- Carries the vernier of a 150 mm caliper and helps to keep the beam in the slider's channel.
- Must resolve 0.02 mm against a main scale with a tick at each millimetre.
- Lies on the slider's lower rail. Datum: the rail's outer edge, and the head-side end of the 54 mm long slider.
- Three M1.6 screws, 2.5 mm from the outer edge, at 4, 27 and 50 mm from the end. Heads are 2.5 across and 0.9 high, and must not stand proud.
- Main scale: 0.07 mm below the rail's top. Its ticks start 6.5 mm from the outer edge, the shortest ending at 11.2 mm. Zero is 2.3 mm from the end.
- The reading edge may stand 0.3 mm at most above the main scale.
- Zero must be adjustable by a screwdriver.
- Coolant and thumb contact. 50,000 a year.

Fifty divisions over 49 mm make each one 0.98 mm, 0.02 short of a millimetre, and fit the 54 mm slider. Every fifth tick is 2.8 mm long, the others 2.

The plate is DC01, 1.7 mm thick, blanked and plated with chrome over nickel. A bevel 4.5 mm wide brings it down to 0.15 mm at the reading edge, whose top is then 0.22 mm above the main scale. The bevel and the ticks are cut in one set-up. The ticks are 0.12 mm deep and leave only about 0.02 mm of metal under them at the edge, so it needs careful handling.

At 8.4 mm wide, the plate leaves 2.8 mm of the shortest main ticks in view. Holes of 1.9 mm and counterbores of 2.8 mm give 0.15 mm of shift each way for setting zero. The counterbores are 0.9 mm deep, so the heads sit flush.

The part in FreeCAD (millimetres):

```python
"""Vernier plate."""

import FreeCAD as App
import Part
from FreeCAD import Vector
from math import atan, degrees, radians, tan

JAW_X = 14.6
JAW_RELIEF = 0.6
ZERO_X = 17.5
VERNIER_STEPS, VERNIER_L = 50, 49
VERNIER_TICKS = (2, 2.8)  # lengths at 0.02 and 0.1 mm
TICK_DEEP, TICK_ANGLE = 0.12, 60  # lines 0.13 wide when plated
SLIDER_X, SLIDER_L, SLIDER_HALF = JAW_X + JAW_RELIEF, 54, 13
SLIDER_MID = SLIDER_X + SLIDER_L / 2
STRIP_W, STRIP_BEVEL = 8.4, 4.5
STRIP_T = 1.7
VERNIER_LAND = 0.15  # a thin reading edge against parallax, 0.22 above the main scale
VERNIER_BLEND = 3  # from its bevel into its face
SCREW_PITCH = 23
LOWER_ROW_Y = -10.5
STRIP_SINK = 2.8
STRIP_HOLE, STRIP_SINK_DEEP = 1.9, 0.9  # the play lets the vernier be set to zero
SCREW_XS = [SLIDER_MID + k * SCREW_PITCH for k in (-1, 0, 1)]


def ticks(placement, xs, length):
    """V-shaped graduations that run along a placement's z axis from its origin."""
    half = TICK_DEEP * tan(radians(TICK_ANGLE / 2))
    cuts = []
    for x in xs:
        points = [
            Vector(x, -TICK_DEEP, 0),
            Vector(x + 2 * half, TICK_DEEP, 0),
            Vector(x - 2 * half, TICK_DEEP, 0),
        ]
        profile = Part.Face(Part.makePolygon(points + points[:1]))
        cuts.append(profile.extrude(Vector(0, 0, length)))
    cuts = Part.makeCompound(cuts)
    cuts.Placement = placement
    return cuts


def bevel_slope(land):
    return (STRIP_T - land) / STRIP_BEVEL


def strip(row, land, blend):
    """A bevelled strip about the middle of its outer edge, reaching toward +y; its screws stand row from that edge."""
    bevel_y = STRIP_W - STRIP_BEVEL
    outline = [(0, 0), (STRIP_W, 0), (STRIP_W, land), (bevel_y, STRIP_T), (0, STRIP_T)]
    points = [Vector(-SLIDER_L / 2, y, z) for y, z in outline]
    profile = Part.Face(Part.makePolygon(points + points[:1]))
    body = profile.extrude(Vector(SLIDER_L, 0, 0))
    edges = [e for e in body.Edges if all(abs(v.Y - bevel_y) < 1e-6 for v in e.Vertexes)]
    body = body.makeFillet(blend, edges)
    for screw_x in SCREW_XS:
        x = screw_x - SLIDER_MID
        body = body.cut(Part.makeCylinder(STRIP_SINK / 2, STRIP_T, Vector(x, row, STRIP_T - STRIP_SINK_DEEP)))
        body = body.cut(Part.makeCylinder(STRIP_HOLE / 2, STRIP_T + 1, Vector(x, row, -1)))
    return body


plate = strip(SLIDER_HALF + LOWER_ROW_Y, VERNIER_LAND, VERNIER_BLEND)
marks = range(VERNIER_STEPS + 1)
# square to the bevel at the reading edge, looking up the slope
slope = App.Placement(
    Vector(ZERO_X - SLIDER_MID, STRIP_W, VERNIER_LAND),
    App.Rotation(Vector(1, 0, 0), 90 - degrees(atan(bevel_slope(VERNIER_LAND)))),
)
for major, length in enumerate(VERNIER_TICKS):
    xs = [k * VERNIER_L / VERNIER_STEPS for k in marks if (k % 5 == 0) == major]
    plate = plate.cut(ticks(slope, xs, length))

result = plate
Part.show(result)
```
